- A removable bridge across the wheel opening in a robot's floor plate. With it and the body shell off, the drive wheel must come out sideways.
- Datum: wheel's axle at x 0; y outward from the robot's middle, z from the floor.
- Floor plate: top at z 34, open to its edge for |x| up to 84, M6 threads at (±142, 392).
- Tyre: outer face at y 395. Wheel arch: open edge at y 400, feet out to |x| 125.
- Side rails: begin at |x| 154.3, outer face at y 412.
- Body shell: lower edge at z 41.
- A filler strip, 6 thick, |x| up to 83.7, y 404 to 415, is welded underneath to close the plate's edge.
- Load: side knocks only, none from the rack.
- 6000 a year; removed by dealers' fitters with a hand key.

The room is a slot between the arch and the outer skin, with 7 mm of height. A flat S355 bar, 6 mm thick, fits it and leaves 1 mm under the shell. Laser cutting gives the finished outline without bends.

The bar runs from y = 401 to 412, so it clears the arch by 1 mm and the tyre by 6. It is 308 mm long and ends 0.3 mm short of the rails. The screws can't sit in an 11 mm wide bar, so each end widens inward into an ear, from y = 382 and |x| = 130. That keeps it 5 mm away from the arch's feet. Plain 6.6 mm holes take the two M6 screws, and removing them opens the floor plate for the wheel.

The model, in build123d:

```python
"""Sill. Bridges a wheel's slot on two screws; with it off, the wheel comes out sideways."""

from build123d import *

BASE_Z = 28
BASE_T = 6
FLOOR = BASE_Z + BASE_T
BODY_Y = 412
SILL_X = 154
SILL_Y = 401
SILL_T = 6
SILL_HOLES = [(-142, 392), (142, 392)]


def rods(points, d, z0, z1, mode=Mode.ADD, plane=Plane.XY):
    """Round bosses from z0 to z1 above a plane, in the part that is being built."""
    with Locations(plane), Locations(*[(x, y, (z0 + z1) / 2) for x, y in points]):
        Cylinder(d / 2, abs(z1 - z0), mode=mode)


def holes(points, d, z0, z1, plane=Plane.XY):
    rods(points, d, z0, z1, Mode.SUBTRACT, plane)


def outline(corners):
    """A sketch from corners (x, y) or (x, y, radius)."""
    with BuildSketch() as sketch:
        with BuildLine():
            Polyline(*[c[:2] for c in corners], close=True)
        make_face()
        for x, y, r in [c for c in corners if len(c) > 2]:
            fillet(sketch.vertices().sort_by_distance((x, y, 0))[0], r)
    return sketch.sketch


def prism(sketch, z0, z1, plane=Plane.XY):
    with BuildPart() as solid:
        with BuildSketch(plane.offset(z0)):
            add(sketch)
        extrude(amount=z1 - z0)
    return solid.part


ear_x, ear_y = SILL_HOLES[1][0] - 12, SILL_HOLES[1][1] - 10
half = [(SILL_X, BODY_Y), (SILL_X, ear_y, 4), (ear_x, ear_y, 4), (ear_x, SILL_Y, 3)]
with BuildPart() as sill:
    add(prism(outline([(-x, *rest) for x, *rest in half] + half[::-1]), FLOOR, FLOOR + SILL_T))
    holes(SILL_HOLES, 6.6, FLOOR, FLOOR + SILL_T)

result = sill.part
```
